- Shuts the top of a lathe's gear housing against splashing oil, carries the position readout, and serves as a shelf for tools.
- Datum: the housing's left end (x) and the spindle's plane (y, rearward).
- Housing rim: 285 mm long, y −198 to 198. Its opening is x 13 to 269, y −186 to 188. M6 threads at x 7 and 277, y −180, 0 and 180. A 1 mm rubber gasket lies on it.
- A gear turns 8 mm below the rim.
- Readout post: foot 84 mm across and 8 mm thick, at x 51, y −122, with four M6 × 16 screws on a 62 mm circle, at 45° to the sides. Post and readout weigh about 3.6 kg.
- Breather and filler plug: M12 × 1.5, thread 10 mm long, at x 60, y 130.
- Make 300 a year.

A flat plate does all three jobs, provided it is thick enough for its threads and flat enough to seal. I cut it from 12 mm levelled S235 plate; the rubber gasket takes up what unevenness is left, so the gasket face needs no milling. It is then drilled, counterbored and painted.

- **Outline:** 285 × 396 mm, flush with the housing.
- **Lid screws:** six, in counterbores 6.5 mm deep, so that no head stands up where tools lie. That leaves 5.5 mm under the heads; an 8 mm plate would leave 1.5 mm.
- **Readout:** four M6 threads go straight into the plate. The post's screws reach 8 mm into them, so no nuts are needed above the gears.
- **Plug:** its 10 mm thread ends inside the plate. Nothing hangs below the lid toward the gear.

CAD program (build123d, mm):

```python
"""Headstock lid. The housing's left end is at x = 90, the spindle's plane at y = 0 and the lid's underside at z = 0."""

import math
from build123d import *

PLANES = {"X": Plane.YZ, "Y": Plane.XZ, "Z": Plane.XY}
ORIGIN = (0, 0)


def polar(r, angle, centre=(0, 0)):
    return centre[0] + r * math.cos(math.radians(angle)), centre[1] + r * math.sin(math.radians(angle))


def grid(us, vs):
    return [(u, v) for u in us for v in vs]


CLEAR = {4: 4.5, 5: 5.5, 6: 6.6, 8: 9, 10: 11, 12: 13.5}
CAP_HEAD = {4: 7, 5: 8.5, 6: 10, 8: 13, 10: 16}
BED_X0 = 90
HEAD_X0 = BED_X0
HEAD_X1 = 375
HEAD_FRONT = -198
HEAD_BACK = 198
LID_T = 12
LID_SCREWS = grid((97, 367), (-180, 0, 180))
FILLER_AT = (150, 130)
DRO_AT = (141, -122)
DRO_SCREWS = [polar(31, 45 + 90 * k, DRO_AT) for k in range(4)]


def rect(u0, u1, v0, v1, r=0):
    return [(u0, v0, r), (u1, v0, r), (u1, v1, r), (u0, v1, r)]


def disc(d, at=ORIGIN):
    return Face(Wire.make_circle(d / 2, Plane((*at, 0))))


def bordered(*edges):
    """A face inside lines (two points each) and arcs (three)."""
    return Face(Wire([Edge.make_line(*e) if len(e) == 2 else Edge.make_three_point_arc(*e) for e in edges if math.dist(e[0], e[-1]) > 1e-6]))


def face_of(outline):
    if isinstance(outline, Face):
        return outline
    corners = []
    for before, point, after in zip(outline[-1:] + outline[:-1], outline, outline[1:] + outline[:1]):
        here, r = Vector(*point[:2]), sum(point[2:])
        a, b = (Vector(*before[:2]) - here).normalized(), (Vector(*after[:2]) - here).normalized()
        half = math.radians(a.get_angle(b)) / 2
        arc = [a * (r / math.tan(half)), (a + b).normalized() * (r / math.sin(half) - r), b * (r / math.tan(half))] if r else [Vector()]
        corners.append([tuple(here + v)[:2] for v in arc])
    return bordered(*[edge for this, then in zip(corners, corners[1:] + corners[:1]) for edge in (this, (this[-1], then[0]))])


def prism(axis, outline, a, b, mode=Mode.ADD, at=(ORIGIN,)):
    """Extrudes an outline, or copies of it, from a to b along an axis."""
    plane, sense = PLANES[axis], -1 if axis == "Y" else 1
    with BuildSketch(plane.offset(sense * a)) as sketch:
        with Locations(*at):
            add(face_of(outline))
    extrude(sketch.sketch, amount=abs(b - a), dir=plane.z_dir * math.copysign(1, sense * (b - a)), mode=mode)


def cut(axis, outline, a, b, at=(ORIGIN,)):
    prism(axis, outline, a, b, Mode.SUBTRACT, at)


def holes(axis, d, points, a, b):
    cut(axis, disc(d), a, b, points)


def counterbores(axis, d, points, mouth, seat, end):
    holes(axis, CAP_HEAD[d] + 1, points, mouth, seat)
    holes(axis, CLEAR[d], points, seat, end)


with BuildPart() as piece:
    prism("Z", rect(HEAD_X0, HEAD_X1, HEAD_FRONT, HEAD_BACK, 3), 0, LID_T)
    counterbores("Z", 6, LID_SCREWS, LID_T, LID_T - 6.5, 0)
    holes("Z", 6, DRO_SCREWS, 0, LID_T)
    holes("Z", 12, [FILLER_AT], 0, LID_T)

result = piece.part
```
